This plate lies on top of a robot's chassis, ahead of its rear box, and carries its tray. It must lift off to free the battery, tank and pump below. Datum: x from the centre, y rearward, z up.

Below it, two side walls have 30 mm flanges at x ±142 to ±172, z 429, with M4 threads at x ±159, y −370, −180, 0 and 180. Foam blocks at (±80, −30) push up with 170 N together; each is 30 mm wide and 80 mm long in y. The pump's 6 mm suction hose bends up to z 437 between (−60, 88) and (−62, 148).

On it, at z 434, stand three posts on M8 screws, whose heads lie below the plate, at (0, −422) and (±300, 220), and a hollow support at (0, −50) with three M5 screws on a 102 mm circle, the first toward the rear. A filler neck of 40 mm passes through that support. Twelve pads, 20 mm across, are glued on the plate and bear the deck above: at (±290, 60), (±280, −200), (±150, −370), (±200, 262), (±60, 200) and (±110, −60). The tray's 200 N may rest on one post.

Room: half width 340 back to y 280. Forward of y 10 the edge follows arcs of radius 1,104, 204 and 574 through 15°, 45° and 26°. 50 a year.

The part is flat and somebody lifts it off by hand, so I laser-cut it from 5 mm 5052-H32 aluminium. It fills the gap from z 429 to 434. Left as the laser cuts them, its edges and its two rear corners would cut a hand. So the edges of outline, windows and neck hole are rounded by 0.4 mm, and the rear corners by 4 mm.

The outline keeps 3 mm inside the given room and ends at y 279. Eight countersunk holes for M4 leave the top flush for whatever lies on it. But the pads at (±150, −370) reach out to x ±160, over the sockets of the front screws at x ±159, so no key gets in and the plate can't lift off. I therefore ask the deck's designer to set these two pads at x ±130, which leaves 14 mm beside the screws' heads. The plate is solid there. Posts and support get M8 and M5 threads in the plate itself.

A rear post at x 300 stands 128 mm outside the wall's flange. With 200 N on it, the moment is 25.6 N m. A 120 mm strip of plate has a section modulus of 500 mm³, so the stress is about 51 MPa, a third or less of the yield.

Four windows with 25 mm corners cut weight, and the one behind the support also gives the suction hose its room. They stay clear of the posts, the foam blocks and the side walls' flanges. The neck has a 44 mm hole, 2 mm clear all round.

The model, in build123d:

```python
"""Top plate. It ends short of the rear box, and lifts off to free battery, tank and pump."""

from collections import namedtuple
from math import copysign, cos, degrees, radians, sin
from build123d import *

PITCH = {3: 0.5, 4: 0.7, 5: 0.8, 6: 1, 8: 1.25, 10: 1.5, 14: 1}  # M14 is the fine thread
TAP_DRILL = {3: 2.5, 4: 3.3, 5: 4.2, 6: 5, 8: 6.8, 10: 8.5, 14: 13}
CLEAR = {3: 3.4, 4: 4.5, 5: 5.5, 6: 6.6, 8: 9, 10: 11}
SUNK_HEAD = 2.24  # ISO 10642, times the thread
G18, G18_PITCH, G18_DRILL = 9.728, 0.907, 8.8  # ISO 228 G1/8
HALF_WIDTH, PLAN_START = 386, 10
PLAN = ((1150, 15), (250, 45), (620, 26))  # the robot's outer plan from PLAN_START forward: radius and angle of each arc; the plate's edge lies 49 inside it
HOOD_T = 1.5
HOOD_Z = 435.5
POSTS = ((0, -422), (300, 220), (-300, 220))
SUPPORT_Y = -50
FILLER_D = 44
SUPPORT_SCREWS = (5, 25, 102, 3)
TOP_T, TOP_Z, TOP_IN, TOP_END = 5, HOOD_Z - HOOD_T, -49, 279
SPINE_TOP = TOP_Z - TOP_T
EDGE_BREAK, TOP_CORNER = 0.4, 4  # the rounds on the cut edges and on the two rear corners, as the plate is lifted by hand
TOP_SCREWS_X = 159
TOP_SCREWS_Y = (-370, -180, 0, 180)
Bore = namedtuple("Bore", "at along d depth tap sink ream through", defaults=(False, 0, False, True))
DOWN = (0, 0, -1)


def circle_points(d, count, start=0.0):
    return [(d / 2 * cos(radians(start + 360 * k / count)), d / 2 * sin(radians(start + 360 * k / count))) for k in range(count)]


def barrel(d, z0, z1, plane=Plane.XY, at=(0, 0)):
    return Solid.make_cylinder(d / 2, z1 - z0, Plane(plane.from_local_coords((*at, z0)), plane.x_dir, plane.z_dir))


def cut(*solids):
    add(list(solids), mode=Mode.SUBTRACT)


def core_drill(hole):
    """The drill's diameter, and how deep its full diameter goes."""
    if not hole.tap:
        return hole.d, hole.depth
    core, pitch = (G18_DRILL, G18_PITCH) if hole.d == G18 else (TAP_DRILL[hole.d], PITCH[hole.d])
    return core, hole.depth + (0 if hole.through else 2 * pitch)


def drill(holes):
    """Cuts holes; a blind one ends in the drill's point."""
    tools = []
    for h in holes:
        core, deep = core_drill(h)
        mouth = [(h.sink / 2, -1), (h.sink / 2, 0), (h.d / 2, (h.sink - h.d) / 2)] if h.sink else [(h.d / 2, -1)]
        step = [(core / 2, h.depth), (core / 2, deep)] if deep > h.depth else []
        points = [(0, -1), *mouth, (h.d / 2, h.depth), *step, (0, deep + (0 if h.through else 0.3 * core))]
        tools.append(Plane(h.at, z_dir=h.along) * Solid.revolve(Face(Wire.make_polygon([(r, 0, z) for r, z in points])), 360, Axis.Z))
    cut(*tools)


def walk(path):
    """Each step of a path with the point and heading at its start, and last of all its end."""
    (x, y), heading, steps = path
    for step in (*steps, None):
        yield (x, y), heading, step
        h = radians(heading)
        if isinstance(step, tuple):
            r, e = copysign(step[0], step[1]), h + radians(step[1])
            x, y, heading = x + r * (sin(e) - sin(h)), y - r * (cos(e) - cos(h)), heading + step[1]
        elif step:
            x, y = x + step * cos(h), y + step * sin(h)


def windows(spots, plane, radius=15):
    with BuildSketch(plane) as sketch:
        for u, v, w, h in spots:
            with Locations((u, v)):
                RectangleRounded(w, h, radius)
    extrude(sketch.sketch, 700, both=True, mode=Mode.SUBTRACT)


def both_sides(points):
    return [(side * x, y) for x, y in points for side in (1, -1)]


def plan_path(out=0.0, back=400.0, end=780.0):
    """The left side's plan from `back` to the distance `end` along it, moved out by `out`."""
    steps, left = [back - PLAN_START], end
    for r, angle in PLAN:
        steps += [(r + out, -min(angle, degrees(left / r)))] * (left > 0)
        left -= r * radians(angle)
    return (HALF_WIDTH + out, back), -90, steps


def plan_sketch(out, back, z):
    """The whole plan, moved out by `out` and cut off square at y = back."""
    stops = list(walk(plan_path(out, back)))
    with BuildSketch(Plane.XY.offset(z)) as sketch:
        with BuildLine():
            for (a, h, step), (b, _, _) in zip(stops, stops[1:]):
                TangentArc(a, b, tangent=(cos(radians(h)), sin(radians(h)))) if isinstance(step, tuple) else Line(a, b)
            Polyline(stops[-1][0], (stops[-1][0][0], back), stops[0][0])
        make_face()
        split(bisect_by=Plane.YZ)
        mirror(about=Plane.YZ)
    return sketch.sketch


def top_screw_holes(rows):
    return [Bore((*p, TOP_Z), DOWN, CLEAR[4], TOP_T, sink=SUNK_HEAD * 4) for p in both_sides([(TOP_SCREWS_X, y) for y in rows])]


def top_plate_holes():
    studs = [Bore((*p, TOP_Z), DOWN, 8, TOP_T, True) for p in POSTS]
    return studs + [Bore((x, y + SUPPORT_Y, TOP_Z), DOWN, 5, TOP_T, True) for x, y in circle_points(*SUPPORT_SCREWS[2:], 90)] + top_screw_holes(TOP_SCREWS_Y)


with BuildPart() as part:
    extrude(plan_sketch(TOP_IN, TOP_END, SPINE_TOP), TOP_T)
    cut(barrel(FILLER_D, 420, 450, at=(0, SUPPORT_Y)))
    windows([(0, -250, 220, 200), (0, 100, 220, 140), (228, -70, 80, 200), (-228, -70, 80, 200)], Plane.XY, 25)
    fillet(part.edges().filter_by(Axis.Z).group_by(Axis.Y)[-1], TOP_CORNER)
    fillet(part.edges().group_by(Axis.Z)[0] + part.edges().group_by(Axis.Z)[-1], EDGE_BREAK)
    drill(top_plate_holes())

result = part.part
```
